Eight of these fixed axles a year carry the corner rollers on which a tracked combat robot rests. Each spans the 176 mm between two side plates. Taking the inner plate's inside face as zero, that plate has a round recess of 16 mm diameter and 2 mm depth, and the outer plate has one of 12.1 mm diameter and 2 mm depth; each plate has a hole for an M6 screw in the recess's centre. The roller comes with two 6001 bearings (12 x 28 x 8 mm) pressed in, whose outer faces stand at 4 and 172 mm. It must stay in place along the axle while the outer plate is off. With an opponent on the robot's front, one roller can take 2.4 kN, half at each bearing.

The roller goes on from the outer end, so the axle is 12 mm there and steps up to 16 mm only for its first 6 mm. That step stops the first bearing 4 mm from the plate. A circlip in a groove at 172.4 mm holds the other, with 0.4 mm of end play, so the roller stays on when the outer plate comes off.

The axle is 180 mm long and fills both recesses to their floors. An M6 thread 16 mm deep in each end lets the screws clamp the plates against it, so it also acts as a spacer.

Each bearing's 1.2 kN acts about 9 mm from the middle of its recess: 10.8 N m. On the 12 mm section, less the thread's bore, that is 68 MPa, which 7075-T6 bears easily. It is turned from bar between collet and tailstock, since it is long and thin.

CAD program (CadQuery, mm):

```python
"""Roller axle."""

import cadquery as cq

PITCH = {3: 0.5, 4: 0.7, 5: 0.8, 6: 1, 8: 1.25, 10: 1.5}
TAP_DRILL = {3: 2.5, 4: 3.3, 5: 4.2, 6: 5, 8: 6.8, 10: 8.5}
LEAD_IN = 0.5
INSIDE_W = 176
MID_W = INSIDE_W / 2
SEAT_DEPTH = 2
ROLLER_BEARING = (12, 28, 8)
AXLE_FIT = 0.01
ROLLER_CLIP = (11.5, 1.1, 1, 1.8, 3.3)
ROLLER_L = 168
ROLLER_SHOULDER_D = 16
END_THREAD = 16
SEAT_PLAY = 0.05
END_PLAY = 0.4


def drill_depth(size, thread):
    return thread + 3 * PITCH[size]


def tapped(body, face, size, thread):
    """A blind thread, with the tap drill's run-out under it."""
    body = body.faces(face).workplane(origin=(0, 0, 0)).hole(size, thread)
    return body.faces(face).workplane(origin=(0, 0, 0)).hole(TAP_DRILL[size], drill_depth(size, thread))


def section(points):
    """Half the section of a turned piece, from (radius, height) points."""
    return cq.Workplane("XZ").polyline(points).close()


def axle_profile(shoulder_d, bearing, wheel_l, past):
    """A fixed axle that goes so far past each plate's inside, with a shoulder for the first bearing."""
    big, r = (shoulder_d - SEAT_PLAY) / 2, (bearing[0] - AXLE_FIT) / 2
    start, end, step = -past, INSIDE_W + past, MID_W - wheel_l / 2
    return [(0, start), (big - LEAD_IN, start), (big, start + LEAD_IN), (big, step), (r, step), (r, end - LEAD_IN), (r - LEAD_IN, end), (0, end)]


def clip_z(wheel_l):
    return MID_W + wheel_l / 2 + END_PLAY


def clip_groove(clip, wheel_l):
    z, r = clip_z(wheel_l), clip[0] / 2
    return section([(r, z), (r + 1, z), (r + 1, z + clip[1]), (r, z + clip[1])])


ROLLER_AXLE = axle_profile(ROLLER_SHOULDER_D, ROLLER_BEARING, ROLLER_L, SEAT_DEPTH)

axle = section(ROLLER_AXLE).revolve(360, (0, 0, 0), (0, 1, 0))
axle = axle.cut(clip_groove(ROLLER_CLIP, ROLLER_L).revolve(360, (0, 0, 0), (0, 1, 0)))
for face in (">Z", "<Z"):
    axle = tapped(axle, face, 6, END_THREAD)

result = axle
```
